This is the cylinder and frame of a three-jaw air gripper. Datum: centre of the mounting face, z forward, angles from jaw 1.

- Machine: 34 mm boss under 2 mm high; 44 mm bolt circle with M4 at 0/120/240° and M5 at 60/180/300°; 3 mm pin at radius 23, 30°. M4 screws from the front may also pass at the M5 places.
- Rear: a cap, 31.92 mm plug and 33.9 x 1.35 mm flange, fills z = 3.5 to 9.1 and is held by a 34 x 1.5 circlip (DIN 472).
- Piston: 32 mm seal. Its rear face rests at z = 10.7; its seal reaches z = 27.3.
- Front, z = 36: a guide with a 31.92 mm spigot reaching back to z = 30.5, three M4 screws on the bolt circle at 0/120/240°, and a 3 mm dowel at radius 22, 270°.
- Two M5 air fittings; two 4 mm round switches sensing the piston.
- 0.6 MPa; coolant outside.
- 1,000 a year.

The switches decide the process. Two undercut grooves along the body would be slow to mill, so I saw it from a 6063-T6 hollow extrusion that already has them, 4.2 mm round with a 3 mm mouth. One die pays off at 1,000 a year. The bore is then fine bored, hard anodised and polished for the seal.

The outside is 54 mm, which leaves 2.5 mm beyond the M5 threads. Inside them, 3.5 mm is left to the bore and 1.65 mm to the circlip's groove. The M5 holes continue at 4.2 mm to the front, so an M4 screw passes.

The ports sit at 220° and 260°, clear of the M4 holes at 240°. The rear 1.5 mm orifice is at z = 10, in the gap between cap and piston. The front port is at z = 28, but its orifice is at 29.2: ahead of the seal's last position and behind the spigot. The cap's shoulder is at z = 5, and lead-ins of 0.4 x 1 mm protect the seals at both ends of the bore.

CAD program (CadQuery, mm):

```python
"""Body."""

import math
import cadquery as cq


def tan(degrees):
    return math.tan(math.radians(degrees))


def polar(r, degrees, z=0.0):
    return r * math.cos(math.radians(degrees)), r * math.sin(math.radians(degrees)), z


PITCH = {2.5: 0.45, 4: 0.7, 5: 0.8, 6: 1.0}  # ISO metric coarse
DRILL_POINT = 140
MOUTH = 0.2  # chamfer on tapped and reamed holes
EDGE = 0.3  # broken edges
LEAD, LEAD_L = 0.4, 1  # lead-in for seals, spigots and slides: across, along
JAWS = 3
JAW_ANGLES = [k * 360 / JAWS for k in range(JAWS)]
BODY_D, BODY_H, BORE = 54, 36, 32  # the bore, 32 H9 and polished to Ra 0.4 for the piston seal
RECESS_D, RECESS_H = 34, 2  # centring recess 34 H9
CLIP_GROOVE_D, CLIP_GROOVE_W = 35.7, 1.6  # DIN 472, for a bore of 34
CAP_SHOULDER = 5
BOLT_R = 22  # bolt circle 44
BASE_TAP = (4, 8, 11)  # thread, its depth, drilled depth; in line with the jaws
THROUGH_TAP, THROUGH_ANGLE = (5, 10, BODY_H + 1), 60  # between the jaws
LOCATOR, LOCATOR_R, LOCATOR_ANGLE = (3, 3), 23, 30  # locating hole 3 H9 and its depth
DOWEL_D = 3
DOWEL_SUNK = 5
DOWEL_ANGLE = 270
DOWEL_TIGHT = 0.03  # its hole in the body is reamed so much smaller
REAM_STOCK, REAM_CLEAR = 0.2, 0.8  # a reamed hole is drilled so much smaller and deeper
PORT_TAP = (5, 5.5, 7.5)  # M5 x 0.8 ports for standard fittings
PORT_FACE_D, PORT_FACE_R, PORT_MOUTH = 10, 26, 0.4  # spot faces, and the chamfer on their threads
ORIFICE_D = 1.5
PORTS = {"opening": (260, 10, 0), "closing": (220, 28, 1.2)}  # angle, height
SWITCH_ANGLES, SWITCH_R = (100, 140), 22.5
SWITCH_D, SWITCH_MOUTH, SWITCH_VEE_R, SWITCH_ROUND = 4.2, 3, 24.5, 0.4  # C-slot for 4 mm round switches, slid in before mounting
GUIDE_TAP = (4, 9, 11.5)


def half_section(*points):
    """An outline in (x, z): half of a round piece, or the side of a flat one."""
    return cq.Workplane("XZ").polyline(points).close()


def stepped_hole(d, depth, core, drilled, point=DRILL_POINT, mouth=MOUTH):
    """A chamfered hole along -z, finished to d in a deeper drilled one."""
    return half_section((0, 0), (d / 2 + mouth, 0), (d / 2, -mouth), (d / 2, -depth), (core / 2, -depth),
                        (core / 2, -drilled), (0, -drilled - core / 2 * tan(90 - point / 2))
                        ).revolve(360, (0, 0, 0), (0, 1, 0))


def tapped_hole(d, depth, drilled, point=DRILL_POINT, mouth=MOUTH):
    return stepped_hole(d, depth, d - PITCH[d], drilled, point, mouth)


def reamed_hole(d, depth, play=0.0):
    return stepped_hole(d + play, depth, d - REAM_STOCK, depth + REAM_CLEAR)


def from_below(hole):
    return hole.rotate((0, 0, 0), (1, 0, 0), 180)


def body_section():
    """The extruded outline, with its two switch grooves."""
    outside = BODY_D / 2 + 1
    flare, half = outside - SWITCH_VEE_R, SWITCH_MOUTH / 2
    groove = (
        cq.Workplane("XY")
        .polyline([(SWITCH_R, -half), (SWITCH_VEE_R, -half), (outside, -half - flare), (outside, half + flare),
                   (SWITCH_VEE_R, half), (SWITCH_R, half)])
        .close()
        .extrude(BODY_H)
        .union(cq.Workplane("XY").center(SWITCH_R, 0).circle(SWITCH_D / 2).extrude(BODY_H))
    )
    section = cq.Workplane("XY").circle(BODY_D / 2).extrude(BODY_H)
    for angle in SWITCH_ANGLES:
        section = section.cut(groove.rotate((0, 0, 0), (0, 0, 1), angle))
    return section.edges("|Z").filter(lambda e: e.Center().y > 1).fillet(SWITCH_ROUND)


r, bore, recess = BODY_D / 2, BORE / 2, RECESS_D / 2
body = body_section()
# Centring recess, circlip groove, the cap's shoulder and the bore
body = body.cut(
    half_section((0, 0), (recess + EDGE, 0), (recess, EDGE), (recess, RECESS_H), (CLIP_GROOVE_D / 2, RECESS_H),
                 (CLIP_GROOVE_D / 2, RECESS_H + CLIP_GROOVE_W), (recess, RECESS_H + CLIP_GROOVE_W), (recess, CAP_SHOULDER),
                 (bore + LEAD, CAP_SHOULDER), (bore, CAP_SHOULDER + LEAD_L), (bore, BODY_H - LEAD_L),
                 (bore + LEAD, BODY_H), (0, BODY_H)).revolve(360, (0, 0, 0), (0, 1, 0))
)
for z, inward in ((0, 1), (BODY_H, -1)):
    body = body.cut(
        half_section((r - 2 * EDGE, z - inward * EDGE), (r + EDGE, z - inward * EDGE), (r + EDGE, z + 2 * inward * EDGE))
        .revolve(360, (0, 0, 0), (0, 1, 0))
    )
# Mounting face
for angle in JAW_ANGLES:
    body = body.cut(from_below(tapped_hole(*BASE_TAP)).translate(polar(BOLT_R, angle)))
    body = body.cut(from_below(tapped_hole(*THROUGH_TAP)).translate(polar(BOLT_R, angle + THROUGH_ANGLE)))
body = body.cut(from_below(reamed_hole(*LOCATOR)).translate(polar(LOCATOR_R, LOCATOR_ANGLE)))
# Guide face
for angle in JAW_ANGLES:
    body = body.cut(tapped_hole(*GUIDE_TAP).translate(polar(BOLT_R, angle, BODY_H)))
body = body.cut(reamed_hole(DOWEL_D, DOWEL_SUNK, -DOWEL_TIGHT).translate(polar(BOLT_R, DOWEL_ANGLE, BODY_H)))
# Ports
for angle, z, forward in PORTS.values():
    face = cq.Plane(origin=polar(PORT_FACE_R, angle, z), xDir=(0, 0, 1), normal=polar(1, angle))
    thread = tapped_hole(*PORT_TAP, point=180, mouth=PORT_MOUTH).val().moved(face.location)
    body = (
        body.cut(cq.Workplane(face).circle(PORT_FACE_D / 2).extrude(r))
        .cut(cq.Workplane(obj=thread))
        .cut(cq.Workplane(face).center(forward, 0).circle(ORIFICE_D / 2).extrude(-PORT_FACE_R))
    )

result = body
```
